Power and encoder leads cross a vehicle along an upright steel wall, beside a moving wheel unit. They need a support that keeps them in place.

Heights are from the bed at the foot of the wall, sideways distances from the wall's middle.
- The leads are 7 to 14 mm thick and run in two lanes, about 16 and 33 mm out from the wall. The lowest rest 129 mm up; the others run above them.
- They must be carried and tied over at least the middle 500 mm.
- Lead openings in the wall end 97 mm up, and air slots start 159 mm up. Cover neither.
- From 105 mm up, the moving wheel unit comes as near as 45 mm to the wall. Stay clear of it.
- Allow for 100 N from a hand pulling on the leads.
- Vibration from driving; dry indoor air.
- 120 a year.

An L-shaped strip of 1.9 mm DC01 does this with one bend. The lowest leads lie on its 40 mm wide top, which takes both lanes and ends 5 mm short of the wheel unit. A 22 mm flange hangs down against the wall for welding and ends 107 mm up, clear of the openings below. The top stays 30 mm under the air slots.

The shelf is 540 mm long. Five pairs of slots, 125 mm apart, take cable ties. Each slot is 4 × 10 mm with rounded corners, and the two rows lie 12 and 32 mm from the wall, near the lanes they serve. The end ties are thus 500 mm apart, as asked; with slots 120 mm apart they would span only 480 mm, 20 mm short.

A 100 N pull at the outer lane bends the root with 100 × 33 = 3.3 N m. Even if only 100 mm of the length resists, that is about 55 MPa, so thicker sheet would add only weight. Laser cutting makes outline and slots in one operation before the bend.

The model, in FreeCAD:

```python
"""Lead shelf. Carries the motor leads along a bulkhead; they are tied through its slots. Z = 0 is its top face, 129 above the bed, and X = 0 is the wall's face."""

import math

import FreeCAD as App
import Part
from FreeCAD import Vector

T_COVER = 1.9
SHELF_W = 40
SHELF_H = 22
SHELF_L = 540
TIE_SLOT = (4, 10)
SHELF_SLOTS = (12, 32)
SHELF_SLOT_PITCH = 125  # puts the end ties 500 apart


def angle(w, h, t, r, length):
    """A sheet bent down at X = 0, with inside radius r, centred along Y."""
    y = -length / 2
    c = r + t  # outside radius, and the bend axis' distance from both outer faces
    k = math.sqrt(0.5)

    def arc(radius, start, end):
        middle = Vector(c - k * radius, y, -c + k * radius)
        return Part.Arc(start, middle, end).toShape()

    top = Vector(w, y, 0)
    outer_a = Vector(c, y, 0)
    outer_b = Vector(0, y, -c)
    foot = Vector(0, y, -h)
    inner_foot = Vector(t, y, -h)
    inner_b = Vector(t, y, -c)
    inner_a = Vector(c, y, -t)
    under = Vector(w, y, -t)
    section = Part.Wire([
        Part.makeLine(top, outer_a),
        arc(c, outer_a, outer_b),
        Part.makeLine(outer_b, foot),
        Part.makeLine(foot, inner_foot),
        Part.makeLine(inner_foot, inner_b),
        arc(r, inner_b, inner_a),
        Part.makeLine(inner_a, under),
        Part.makeLine(under, top),
    ])
    return Part.Face(section).extrude(Vector(0, length, 0))


def block(w, h, z0, z1, r):
    """A rectangular pad centred on the Z axis, from z0 to z1, with its upright edges rounded."""
    pad = Part.makeBox(w, h, z1 - z0, Vector(-w / 2, -h / 2, z0))
    upright = [e for e in pad.Edges if e.BoundBox.ZLength > (z1 - z0) / 2]
    return pad.makeFillet(r, upright)


piece = angle(SHELF_W, SHELF_H, T_COVER, T_COVER, SHELF_L)
slot = block(*TIE_SLOT, -T_COVER - 1, 1, 1.5)
piece = piece.cut([
    slot.translated(Vector(x, k * SHELF_SLOT_PITCH, 0))
    for x in SHELF_SLOTS
    for k in range(-2, 3)
])

result = piece
Part.show(result)
```
